A robot's chest screen is pressed by visitors. This part carries it on the torso frame, behind a 2.5 mm plastic chest skin. The datum is the frame's lower seat, at the robot's upright centre axis.

- Lower seat: M4 threads 25 mm to each side, 36 ahead.
- Upper seat: underside of a beam, 292 mm up, with screw holes 38 to each side, 34 ahead. Screws come from above.
- The lower screws are driven with a long key from above, through the beam, straight over them.
- Screen: 0.8 kg, M4 holes on a 75 mm square. The centre of its rear face is 101 ahead and 193 up, leaning back 6°. Its leads leave at the centre.
- A camera barrel, 16 mm, reaches back through this part's plane 66 mm up.
- Push on the screen: 50 N.
- 100 a year, indoors.

Held at both ends, the bracket works as a beam instead of a cantilever, so one strip of 3 mm S235 is enough. It is laser-cut and bent, 92 mm wide, which leaves 6 mm of steel beside the screen's holes.

The strip runs forward from the lower seat, up to a flat parallel to the screen, and back under the beam. The flat lies directly behind the chest skin, so the screen's screws clamp the skin as well.

A 32 mm hole lets the leads through, and a 30 mm hole clears the camera. The weakest section is at the lead hole, where 60 mm of width remains: 50 N × 193 × 99/292 over 60 × 3²/6 gives 36 MPa.

The upper tab has clinch nuts for the screws from above. Two 9 mm holes in it let the long key down to the lower screws.

The model, in FreeCAD:

```python
"""Tablet bracket, at its place in the robot: the brief's datum is at (0, 8, 981), ahead is -y and up is +z."""

import math
import FreeCAD as App
import Part
from FreeCAD import Vector

SIDES = (-1, 1)


def corners(across, along, middle=(0, 0)):
    return [(middle[0] + i * across / 2, middle[1] + j * along / 2) for i in SIDES for j in SIDES]


MIDDLE = 8  # y of the spine, the shoulder axes, the neck and the seam between chest and back
TORSO_WALL = 2.5
TABLET_DEPTH = 28
TABLET_Y = -121
TABLET_Z = 1177
TABLET_TILT = 6
VESA = 75  # VESA 75, M4
TABLET_PLACE = (App.Placement(Vector(0, TABLET_Y, TABLET_Z), App.Rotation(Vector(1, 0, 0), 90 - TABLET_TILT))
                * App.Placement(Vector(0, 0, -TABLET_DEPTH), App.Rotation()))
TABLET_LEAD = 20
CAMERA_Z = 1047
SHEET_T = 3
SPINE_TOP = 978
FLANGE_HOLES = corners(50, 72)
BEAM_HOLES = corners(76, 68)
ACCESS_D = 9
FRAME_TOP = 1276
BRACKET_W, BRACKET_LAP = 92, 26


def behind_tablet(rise):
    return TABLET_PLACE.multVec(Vector(0, rise, -TORSO_WALL - SHEET_T / 2))


FRAME_FLOOR, UNDER_BEAM = SPINE_TOP + 1.5 * SHEET_T, FRAME_TOP - 1.5 * SHEET_T
LINE = [Vector(0, MIDDLE - BRACKET_LAP, FRAME_FLOOR), Vector(0, -72, FRAME_FLOOR), behind_tablet(-52),
        behind_tablet(52), Vector(0, -52, UNDER_BEAM), Vector(0, MIDDLE - BRACKET_LAP, UNDER_BEAM)]


def level(spots, z, middle=(0, 0)):
    return [Vector(x + middle[0], y + middle[1], z) for x, y in spots]


CLINCH_D = 5.4  # the 3 mm sheet has a self-clinching nut behind each screw hole


def outline(points):
    """A face from (point, corner radius) pairs."""
    bends = []
    for i, (p, r) in enumerate(points):
        if not r:
            bends.append((p, p, p))
            continue
        u = (points[i - 1][0] - p).normalize()
        v = (points[(i + 1) % len(points)][0] - p).normalize()
        half = u.getAngle(v) / 2
        reach = r / math.tan(half)
        inward = (u + v).normalize()
        bends.append((p + u * reach, p + inward * (r / math.sin(half) - r), p + v * reach))
    edges = []
    for i, (start, middle, end) in enumerate(bends):
        if points[i][1]:
            edges.append(Part.Arc(start, middle, end).toShape())
        edges.append(Part.LineSegment(end, bends[(i + 1) % len(bends)][0]).toShape())
    return Part.Face(Part.Wire(edges))


def punch(d, spots, at=App.Placement(), deep=8):
    """Plain holes along the Z of a place, through the sheet that lies there."""
    way = at.Rotation.multVec(Vector(0, 0, 1))
    return [Part.makeCylinder(d / 2, 2 * deep, at.multVec(spot - Vector(0, 0, deep)), way) for spot in spots]


def folded(points, width, t):
    """A strip that is bent along its middle line, with an inside radius of one thickness."""
    ways = [(b - a).normalize() for a, b in zip(points, points[1:])]
    edges = {side: [] for side in SIDES}
    for p, a, b in zip(points, [ways[0], *ways], [*ways, ways[-1]]):
        mitre = Vector(0, -a.z - b.z, a.y + b.y) * (1 / (1 + a.dot(b)))
        turn = a.cross(b).x
        for side in SIDES:
            q = p + mitre * (side * t / 2) - Vector(width / 2, 0, 0)
            edges[side].append((q, 0 if abs(turn) < 1e-6 else t if turn * side > 0 else 2 * t))
    return outline(edges[1] + edges[-1][::-1]).extrude(Vector(width, 0, 0))


def make_tablet_bracket():
    bracket = folded(LINE, BRACKET_W, SHEET_T)
    holes = punch(CLINCH_D, level(BEAM_HOLES[::2], UNDER_BEAM, (0, MIDDLE)), deep=2)
    holes += punch(4.5, level(corners(VESA, VESA), 0), TABLET_PLACE)
    holes += punch(TABLET_LEAD + 12, [Vector(0, 0, 0)], TABLET_PLACE)  # wider than the chest's, which guides the leads
    holes += punch(4.5, level(FLANGE_HOLES[::2], FRAME_FLOOR, (0, MIDDLE)), deep=2)
    holes += punch(ACCESS_D, level(FLANGE_HOLES[::2], UNDER_BEAM, (0, MIDDLE)), deep=2)
    a, b = LINE[1:3]
    camera = App.Placement(a + (b - a) * ((CAMERA_Z - a.z) / (b.z - a.z)),
                           App.Rotation(Vector(0, 0, 1), (b - a).cross(Vector(1, 0, 0))))
    holes += punch(30, [Vector(0, 0, 0)], camera)
    return bracket.cut(holes)


result = make_tablet_bracket()
Part.show(result)
```
